In the robot's arm joints a bevel pinion overhangs its gearmotor's shaft. Support its free end.

Datum: where the pinion's axis (x, toward the motor) crosses the joint shaft's axis (z). The joint shaft is 13.96 mm thick and swings slowly. The pinion's nose is 7.96 mm thick and runs from x = 10.5 to 16.7, at up to 20 rpm; the tips of the pinion's teeth reach back to x = 16.4. The wheel's hub, 20 mm across, starts at z = -2; its teeth come down to z = 7.5 beyond a radius of 17. A fork cheek's face is at z = -19, with 3 mm pins at x = 12.5, 10 mm to each side, reaching z = -10.5.

A gear guard seats at x = -17 with an M4 screw at z = -11.5, and its lip hooks over a face at z = -4.5. Peak tooth force is 1,570 N. Greased; four a year.

The part is a slow plain bearing squeezed between gear, hub and cheek. A ball bearing thin enough for the gap round the nose would be far too weak, so the whole piece is phosphor bronze, milled from a block, and its bores are the running faces.

A 14 mm bore rides on the joint shaft, which keeps the two axes crossing. The two pins in the cheek stop it from turning. The body fills z = -18.8 to -4.5, clear of cheek and hub.

From it a tongue 19 mm wide reaches to z = 6.5, between hub and teeth, and carries the nose in an 8 mm bore. The tongue spans x = 10.5 to 16, so the bearing is 5.5 mm long. If it takes four fifths of the tooth force, the pressure is 1,256 N / (8 x 5.5 mm²) = 29 MPa, which greased bronze should bear at 20 rpm; wear is to be tested.

The narrow tail ends at x = -17 with the guard's M4 thread. Its hole is 7 mm deep: the guard's screw enters 5 mm, and the 1 mm point of a 3.3 mm tap drill ends 2 mm short of the joint shaft's bore. From a hole 9 mm deep that point would reach the bore and mark the running face.

The model, in build123d:

```python
"""Pinion steady. Rides on the knuckle's shaft, is pinned to the cheek, and takes four fifths of the tooth force off the motor's shaft;
z runs along the knuckle's shaft, x toward the motor"""

import math
from build123d import *

CHEEK_IN = 19
STEADY_PINS, STEADY_TOP, STEADY_TAIL, PINION_NOSE = [(12.5, -10), (12.5, 10)], 16, -17, 8  # pins: toward the motor, and across
BOTTOM = (Align.CENTER, Align.CENTER, Align.MIN)
X = Vector(1, 0, 0)
Z = Vector(0, 0, 1)


def polar(r, degrees, centre=(0, 0)):
    return centre[0] + r * math.cos(math.radians(degrees)), centre[1] + r * math.sin(math.radians(degrees))


def rounded(width, height, radius, at=(0, 0), angle=0):
    with BuildSketch() as sketch:
        with Locations(at):
            RectangleRounded(width, height, radius, rotation=angle)
    return sketch.sketch


def tangents(wheels):
    """For wheels (x, y, r), counter-clockwise: the angle at which a band leaves each for the next."""
    return [math.degrees(math.atan2(b[1] - a[1], b[0] - a[0]) - math.asin((b[2] - a[2]) / math.dist(a[:2], b[:2]))) - 90 for a, b in zip(wheels, wheels[1:] + wheels[:1])]


def band(wheels):
    """The face inside a band that is drawn tight round wheels (x, y, r)."""
    leave = tangents(wheels)
    with BuildSketch() as sketch:
        with BuildLine():
            for k, (a, b) in enumerate(zip(wheels, wheels[1:] + wheels[:1])):
                ThreePointArc(*[polar(a[2], leave[k - 1] + f * ((leave[k] - leave[k - 1]) % 360), a) for f in (0, 0.5, 1)])
                Line(polar(a[2], leave[k], a), polar(b[2], leave[k], b))
        make_face()
    return sketch.sketch


def facing(point, way):
    """A place whose z axis points that way."""
    return Plane(Vector(point), z_dir=Vector(way)).location


def rods(d, length, points, way=Z, mode=Mode.ADD):
    """Round bosses that start at points and run that way."""
    with Locations(*[facing(p, way) for p in points]):
        Cylinder(d / 2, length, align=BOTTOM, mode=mode)


def holes(d, points, way=-Z, depth=None):
    """Holes that enter at points and run that way; without depth, right through the piece."""
    if depth:
        rods(d, depth, points, way, Mode.SUBTRACT)
    else:
        rods(d, 4000, [Vector(p) - way * 2000 for p in points], way, Mode.SUBTRACT)


def level(points, z):
    return [(x, y, z) for x, y in points]


WHEEL_HUB = 20
STEADY_BACK, STEADY_STEP, STEADY_FRONT = 0.2 - CHEEK_IN, -4.5, 6.5
GUARD_SCREW = -11.5


def steady_body():
    return band([(STEADY_TAIL + 2.5, way * 4, 2.5) for way in (1, -1)] + [(*pin, STEADY_TOP - pin[0]) for pin in STEADY_PINS])


def steady_tongue():
    low = WHEEL_HUB / 2 + 0.5
    return rounded(STEADY_TOP - low, 19, 1, ((STEADY_TOP + low) / 2, 0))


with BuildPart() as piece:
    extrude(Plane.XY.offset(STEADY_BACK) * steady_body(), STEADY_STEP - STEADY_BACK)
    extrude(Plane.XY.offset(STEADY_STEP) * steady_tongue(), STEADY_FRONT - STEADY_STEP)
    holes(14, [(0, 0)])
    holes(PINION_NOSE, [(0, 0, 0)], X)
    holes(3, level(STEADY_PINS, STEADY_BACK), Z, 10)
    holes(4, [(STEADY_TAIL, 0, GUARD_SCREW)], X, 7)  # the tap drill's point stays clear of the shaft's bore

result = piece.part
```
